- Drives the rear axle of a hand-wound toy excavator from a shaft at right angles, at half the shaft's speed.
- Datum: the point where axle and shaft cross; distances run along the axle.
- Mating gear: nylon, straight bevel, 14 teeth, module 1, 20° pressure angle. Its teeth span 10.0 to 14.7 mm along its own shaft.
- The 4 mm steel axle is knurled from 3.7 to 9.7 mm.
- A fixed bearing tube ends at 3.1 mm, and the housing's wall is at 22.6 mm. The wheel must keep the axle in place between them.
- Torque: 0.1 N m, both ways.
- It runs without grease, behind clear walls.
- Quantity: 20,000 a year.

Half speed against 14 teeth means 28. Acetal runs dry against nylon, and injection moulding forms the teeth directly, since straight bevel teeth draw along the axis.

The wheel is 28.8 mm across. Its teeth are about 5 mm long, and the force at their mean radius is 0.1 N m / 12.2 mm = 8 N. A 2 mm web joins them to the hub.

The 7.4 mm hub runs from 3.2 to 22.55 mm. That leaves 0.1 mm to the bearing tube and 0.05 mm to the wall, so the wheel also places the axle endways. The teeth push it away from the crossing point, onto the wall, where the long hub takes the thrust.

The bore grips the knurl over its 6 mm, 0.04 mm tight. Beyond that it opens, so the rest of the hub slides over the axle freely.

The part in CadQuery (millimetres):

```python
"""Bevel wheel."""

from math import acos, asin, atan, cos, degrees, hypot, pi, radians, sin, tan
import cadquery as cq

PLAY = 0.2  # running fits
LEAD_IN = 0.6
PAD = 24  # from the crossing point to the housing's outer face
CAPSULE_WALL = 1.4  # the housing's thickness there
AXLE_D = 4
SHAFT_TIGHT = 0.04  # on the knurls
SEAT_LENGTH = 7  # of a press fit on a shaft
THRUST_PLAY = 0.05
MODULE = 1
PINION_TEETH = 14
WHEEL_TEETH = 28
PRESSURE_ANGLE = 20
BACKLASH = 0.16
WHEEL_HUB = 7.4
CAGE_HUB = (7.2, 6.2)  # the bearing tube: its diameter, and twice the height at which it ends
WHEEL_R = MODULE * WHEEL_TEETH / 2 + 0.4
WHEEL_FRONT = CAGE_HUB[1] / 2 + PLAY - 2 * THRUST_PLAY
WHEEL_BACK = MODULE * PINION_TEETH / 2 + 2.2
WHEEL_WEB = (8.8, 2)  # radius, thickness
WHEEL_TOE = (10.4, 4)  # radius and height of the teeth's inner ends
THRUST = PAD - CAPSULE_WALL - THRUST_PLAY


def polar(r, angle):
    return r * cos(radians(angle)), r * sin(radians(angle))


def turned(points):
    """A round feature about Z, from the radii and heights of its half section."""
    return cq.Workplane("XZ").polyline(points).close().revolve(360, (0, 0), (0, 1))


def shaft_seat(z0, z1, d):
    """A hole that is tight on a knurl at z1, and opens toward z0."""
    r, sense = (d - SHAFT_TIGHT) / 2, 1 if z1 > z0 else -1
    grip = min(SEAT_LENGTH, abs(z1 - z0) - 0.4)
    return turned([(0, z0), (r + 0.3, z0), (r, z1 - grip * sense), (r, z1), (0, z1)])


def bevel_teeth(teeth, mate, z0, z1, turn):
    """Straight bevel teeth with spherical involute flanks, between two planes; the apex is the origin."""
    pitch = atan(teeth / mate)
    cone_length = MODULE * hypot(teeth, mate) / 2
    base = asin(sin(pitch) * cos(radians(PRESSURE_ANGLE)))
    tip, root = pitch + atan(MODULE / cone_length), pitch - atan(1.2 * MODULE / cone_length)

    def roll(g):
        return acos(cos(g) / cos(base)) / sin(base) - acos(tan(base) / tan(g))

    def half(g):
        return (pi / 2 - BACKLASH / 2 / MODULE) / teeth + roll(pitch) - roll(g)

    flank = [(g, half(g)) for g in (root, (root + tip) / 2, tip)]
    sections = []
    for z in (z0, z1):
        outline = cq.Workplane("XY", origin=(0, 0, z))
        for k in range(teeth):
            middle = turn + 360 / teeth * k
            rise = [polar(z * tan(g), middle - degrees(a)) for g, a in flank]
            fall = [polar(z * tan(g), middle + degrees(a)) for g, a in flank[::-1]]
            outline = outline.lineTo(*rise[0]) if k else outline.moveTo(*rise[0])
            outline = outline.threePointArc(*rise[1:]).lineTo(*fall[0]).threePointArc(*fall[1:])
        sections.append(outline.close().val())
    return cq.Workplane(obj=cq.Solid.makeLoft(sections, True))


def make_bevel_wheel():
    """The apex is the origin; a gap between two teeth looks along +x. Its hub lies between the bearing tube and the housing's wall, and so places the axle too."""
    r, hub, floor = WHEEL_R, WHEEL_HUB / 2, WHEEL_BACK - WHEEL_WEB[1]
    return (
        bevel_teeth(WHEEL_TEETH, PINION_TEETH, WHEEL_FRONT, WHEEL_BACK, 180 / WHEEL_TEETH)
        .intersect(turned([(0, floor), (WHEEL_WEB[0], floor), WHEEL_TOE, (r - 0.1, WHEEL_TOE[1]), (r, WHEEL_BACK), (0, WHEEL_BACK)]))
        .union(turned([(0, WHEEL_FRONT), (hub - 0.1, WHEEL_FRONT), (hub, WHEEL_BACK), (hub - 0.15, THRUST), (0, THRUST)]))
        .cut(shaft_seat(THRUST, WHEEL_FRONT, AXLE_D))
        .cut(turned([(0, WHEEL_FRONT), (AXLE_D / 2 + 0.3, WHEEL_FRONT), (AXLE_D / 2 - 0.1, WHEEL_FRONT + LEAD_IN), (0, WHEEL_FRONT + LEAD_IN)]))
    )


result = make_bevel_wheel()
```
